- This is the lid of a gauge head's case. It keeps the board down, helps to clamp tube and cable, and gives access to two adjusting screws.
- Datum: tube axis at the seam; x right, y back from the case front, z up.
- Adjusters: screws 1.8 mm across at (12.5, 27) and (-12.5, 40), tops at z 5.0, on bodies that end at z 3.4. A 2.5 mm screwdriver must find them unseen. Soft plugs of 5.2 mm close the openings.
- Tube: 16 mm, to y 62; groove 14 across, 1.6 wide at y 9.5; keyway on top 5.3 wide, y 19 to 36, floor at z 5.9.
- Board: top at z -4.0, 34 wide.
- Lower shell: 40 x 85, with a tongue 1.5 high set in by 1.15, broken for 20.4 at the middle of the rear wall. Its screw bosses are at (11.3, 9.5) and (-7, 75.5); screws 2.5 x 20, heads 4.8 x 2.1.
- Cable: 6 mm on the axis, in a bush with an 8.4 neck.
- Loads: 100 N lean, 3 N m twist, 90 N cable pull.
- 4,000 a year.

The adjusters shape this lid. Each opening is 5 mm at the top and narrows to a 3 mm throat, which ends 0.5 above the adjuster's body and so surrounds its screw. A 2.5 mm blade can only land on the screw. The funnels widen toward the outside, so pins in the cavity form them and the ABS moulding needs no slides.

Two cradle ribs reach past the seam to z -3.7. They clamp the tube and stop the board 0.3 above its seat, without pinching it. A third rib fits the tube's groove against the cable's pull, and five fins in the keyway resist the twist. Three jaws press on the cable from above.

The screw heads sit in recesses 2.3 deep, just below the surface, on 2 mm of material widened to a 9.2 mm cup. Round the seam a 0.95 skirt covers the lower shell's tongue.

The model, in FreeCAD:

```python
"""Upper shell, built open side up: x and z run opposite to the brief's until it is turned over about the y axis."""

import FreeCAD as App
import Part
from FreeCAD import Vector
from math import radians, tan

NECK_D = 16
GROOVE_D = 14
KEYWAY_W = 5.3
KEYWAY_Y = 27.5
KEYWAY_FLOOR = 5.9
CASE_W, CASE_L, SHELL_H, SIDE_DRAFT, CORNER_R = 40, 85, 12.5, 4, 0.4
FLUTE_W, FLUTE_DEPTH, FLUTE_START = 2, 0.5, 2.6
END_FLUTES, END_PITCH, SIDE_FLUTES, SIDE_PITCH = 6, 7, 11, 7.2
SCREWS, HEAD_RECESS_D, HEAD_RECESS_H = [(11.3, 9.5), (-7, 75.5)], 6.3, 2.3
TRIMMERS, ACCESS_D = [(12.5, 27), (-12.5, 40)], 5  # atmosphere, vacuum
GUIDE_D, GUIDE_L, GUIDE_WALL, GUIDE_GAP = 3, 1.5, 1, 0.5  # a funnel under each hole ends round the trimmer's screw
WALL, RIB_T, ROOT_R, DRAFT, PLAY = 2.3, 1.5, 0.5, 0.6, 0.2
FLOOR = WALL - SHELL_H
SKIRT_T = 0.95
TONGUE_H = 1.5
GATE_LAND = 20  # over this width the rear wall keeps its full thickness up to the seam, for the gate
BOSS_D = 5.6
CUP_D = 9.2
CUP_H = 2
CLEAR_D = 2.8
POST_TURN = 8.5  # puts the seam edges of the cups and bosses inside the ribs
FRONT_RIB_Y = SCREWS[0][1]
CRADLE_GRIP = 0.08  # the three cradles are this much under the tube, so that the screws clamp the case on it
KEYS, KEY_PITCH, KEY_LEAD = 5, 3, 0.3  # fins of each shell that stand in a keyway
KEY_RIB_Y, BOARD_RIB_Y = KEYWAY_Y + KEY_PITCH * (KEYS - 1) / 2, 57
CAP_SHANK = 3.2
BOARD_W = 34
BOARD_T = 1.6
BOARD_Z = -5.6
BOARD_TOP, BOARD_PLAY = BOARD_Z + BOARD_T, 0.3
TRIMMER_H = 7.44
LEAD_D = 6
JAWS, JAW_PITCH, JAW_FLAT, JAW_GAP, GRIP_W = 3, 3, 3.4, 4.6, 11  # each pair of jaws takes 22% off the lead's section; together they hold 140 N
JAWS_Y = 76.5  # close to the bush, which leaves the cable's wires room to turn behind the tube
BUSH_NECK_D = 8.4
X_AXIS, Z_AXIS = Vector(1, 0, 0), Vector(0, 0, 1)


def polygon_face(points):
    return Part.Face(Part.makePolygon(points + points[:1]))


def row(count, pitch):
    """Centred positions along a line."""
    return [(i - (count - 1) / 2) * pitch for i in range(count)]


def drafted_block(width, length, height, draft):
    """A block that stands centred on the origin and narrows upward."""
    inset = height * tan(radians(draft))
    block = Part.makeWedge(-width / 2, 0, -length / 2, inset - length / 2, inset - width / 2,
                           width / 2, height, length / 2, length / 2 - inset, width / 2 - inset)
    block.rotate(Vector(0, 0, 0), X_AXIS, 90)
    return block


def case_form(inset, depth):
    """The case's outline less an inset, drafted down from the seam."""
    form = drafted_block(CASE_W - 2 * inset, CASE_L - 2 * inset, depth, SIDE_DRAFT)
    form.rotate(Vector(0, 0, 0), X_AXIS, 180)
    return form.translated(Vector(0, CASE_L / 2, 0))


def shell_outside():
    """One half of the case, solid, with its grip flutes."""
    flare = SHELL_H * tan(radians(DRAFT))
    body = case_form(0, SHELL_H)
    body = body.makeFillet(CORNER_R, [e for e in body.Edges if e.BoundBox.ZLength > SHELL_H / 2])
    flutes = []
    for turn, reach, count, pitch in ((0, CASE_L, END_FLUTES, END_PITCH), (90, CASE_W, SIDE_FLUTES, SIDE_PITCH)):
        for half_turn in (0, 180):
            wall = (App.Placement(Vector(0, CASE_L / 2, 0), App.Rotation(Z_AXIS, turn + half_turn))
                    * App.Placement(Vector(0, -reach / 2, 0), App.Rotation(X_AXIS, 90 + SIDE_DRAFT)))
            for x in row(count, pitch):
                flute = polygon_face([Vector(x + FLUTE_W / 2, -FLUTE_START, FLUTE_DEPTH),
                                      Vector(x - FLUTE_W / 2, -FLUTE_START, FLUTE_DEPTH),
                                      Vector(x - FLUTE_W / 2 - flare, -SHELL_H - 1, FLUTE_DEPTH),
                                      Vector(x + FLUTE_W / 2 + flare, -SHELL_H - 1, FLUTE_DEPTH)])
                flute = flute.extrude(Vector(0, 0, -2 * FLUTE_DEPTH))
                flutes.append(flute.transformed(wall.toMatrix()))
    return body.cut(flutes)


def seat(d, y, length):
    """A half-round seat on the axis that opens upward."""
    r, start = d / 2, y - length / 2
    arc = Part.Arc(Vector(-r, start, 0), Vector(0, start, -r), Vector(r, start, 0)).toShape()
    sides = Part.makePolygon([Vector(r, start, 0), Vector(r + 0.2, start, r), Vector(-r - 0.2, start, r), Vector(-r, start, 0)])
    return Part.Face(Part.Wire([arc] + sides.Edges)).extrude(Vector(0, length, 0))


def rib(y, top, seat_d=0):
    """A cross rib from the floor up to top: tied to both walls, and clear of the tongue at the seam."""
    low, high = [drafted_block(span, RIB_T, z - FLOOR, DRAFT).translated(Vector(0, y, FLOOR))
                 for span, z in ((CASE_W - 1.5 * WALL, min(top, -TONGUE_H - 1.5 * PLAY)), (BOARD_W, top))]
    web = low.fuse(high).removeSplitter()
    if seat_d:
        web = web.cut(seat(seat_d, y, 2 * RIB_T))
    return web


def lead_grip():
    """A row of jaws between two cheeks, on a cross rib; the jacket swells into the pockets between them."""
    length, mouth = (JAWS - 1) * JAW_PITCH + RIB_T, (LEAD_D + PLAY) / 2
    grip = drafted_block(GRIP_W, length, -FLOOR, DRAFT).translated(Vector(0, JAWS_Y, FLOOR))
    pocket = drafted_block(GRIP_W - 2 * RIB_T, JAW_PITCH - RIB_T, -FLOOR, -DRAFT)
    grip = grip.cut([pocket.translated(Vector(0, JAWS_Y + y, FLOOR)) for y in row(JAWS - 1, JAW_PITCH)])
    grip = grip.fuse(rib(JAWS_Y, 0)).removeSplitter()
    start = JAWS_Y - length
    slot = polygon_face([Vector(-mouth, start, 0), Vector(-JAW_FLAT / 2, start, -JAW_GAP / 2),
                         Vector(JAW_FLAT / 2, start, -JAW_GAP / 2), Vector(mouth, start, 0)])
    return grip.cut(slot.extrude(Vector(0, 2 * length, 0)))


def posts(places, d, bottom, top):
    height = top - bottom
    post = Part.makeCone(d / 2, d / 2 - height * tan(radians(DRAFT)), height)
    post.rotate(Vector(0, 0, 0), Z_AXIS, POST_TURN)
    return [post.translated(Vector(x, y, bottom)) for x, y in places]


def cores(places, d, bottom, top):
    """Drafted holes that are d across at the bottom and widen upward."""
    height = top - bottom
    return [Part.makeCone(d / 2, d / 2 + height * tan(radians(DRAFT)), height, Vector(x, y, bottom)) for x, y in places]


def keys():
    height = -FLOOR - KEYWAY_FLOOR - PLAY
    fin = drafted_block(KEYWAY_W - PLAY, RIB_T, height, DRAFT)
    fin = fin.makeChamfer(KEY_LEAD, [e for e in fin.Edges if e.BoundBox.ZMin > height / 2 and e.BoundBox.XLength < KEY_LEAD])
    return [fin.translated(Vector(0, KEYWAY_Y + y, FLOOR)) for y in row(KEYS, KEY_PITCH)]


def half_shell(*fittings):
    """A hollow half with the front cradle, the keys, the grip for the lead, and its own ribs and bosses"""
    front = rib(FRONT_RIB_Y, 0, GROOVE_D - CRADLE_GRIP)
    fittings = front.multiFuse([lead_grip(), *fittings, *keys()]).removeSplitter()
    room = case_form(WALL, -FLOOR).cut(fittings).removeSplitter()
    at_floor = [e for e in room.Edges if abs(e.CenterOfMass.z - FLOOR) < 1e-4]
    at_walls = [e for e in room.Edges if abs(e.CenterOfMass.x) > BOARD_W / 2 and e.BoundBox.ZLength > SHELL_H / 2]
    room = room.makeFillet(ROOT_R, at_floor + at_walls)
    # the room leaves the fittings standing up to the seam; the cradles go on above it
    above = fittings.common(Part.makeBox(CASE_W, CASE_L, SHELL_H, Vector(-CASE_W / 2, 0, 0)))
    return shell_outside().cut(room).multiFuse(above.Solids)


def end_seats():
    return [seat(NECK_D + PLAY, WALL / 2, 2.5 * WALL), seat(BUSH_NECK_D - PLAY, CASE_L - WALL / 2, 2.5 * WALL)]


def turned_over(places):
    return [(-x, y) for x, y in places]


def head_recesses():
    return posts(turned_over(SCREWS), HEAD_RECESS_D, -SHELL_H, HEAD_RECESS_H - SHELL_H)


def funnels(wall=0):
    """From the caps' seats down to the trimmers' screws: the bores, or with a wall the outsides."""
    mouth, throat, slope = ACCESS_D / 2 + wall, GUIDE_D / 2 + wall, tan(radians(DRAFT))
    tip = -BOARD_TOP - TRIMMER_H - GUIDE_GAP
    profile = polygon_face([Vector(0, 0, -SHELL_H), Vector(mouth, 0, -SHELL_H),
                            Vector(mouth - CAP_SHANK * slope, 0, CAP_SHANK - SHELL_H),
                            Vector(throat + GUIDE_L * slope, 0, tip - GUIDE_L), Vector(throat, 0, tip), Vector(0, 0, tip)])
    funnel = profile.revolve(Vector(0, 0, 0), Z_AXIS, 360)
    return [funnel.translated(Vector(x, y, 0)) for x, y in turned_over(TRIMMERS)]


screws = turned_over(SCREWS)
gate = Part.makeBox(GATE_LAND, 3 * WALL, SHELL_H, Vector(-GATE_LAND / 2, CASE_L - 1.5 * WALL, -SHELL_H / 2))
rebate = case_form(SKIRT_T, TONGUE_H + PLAY).cut([case_form(WALL + PLAY, SHELL_H), gate])  # for the tongue
shell = half_shell(*[rib(y, -BOARD_TOP - BOARD_PLAY, NECK_D - CRADLE_GRIP) for y in (KEY_RIB_Y, BOARD_RIB_Y)],  # cradles, which also keep the board down
                   *posts(screws, CUP_D, FLOOR, FLOOR + CUP_H), *posts(screws, BOSS_D, FLOOR, 0))
shell = shell.multiFuse(funnels(GUIDE_WALL))
shell = shell.cut([rebate, *head_recesses(), *cores(screws, CLEAR_D, FLOOR, 0), *funnels(), *end_seats()])

result = shell.removeSplitter()
Part.show(result)
```
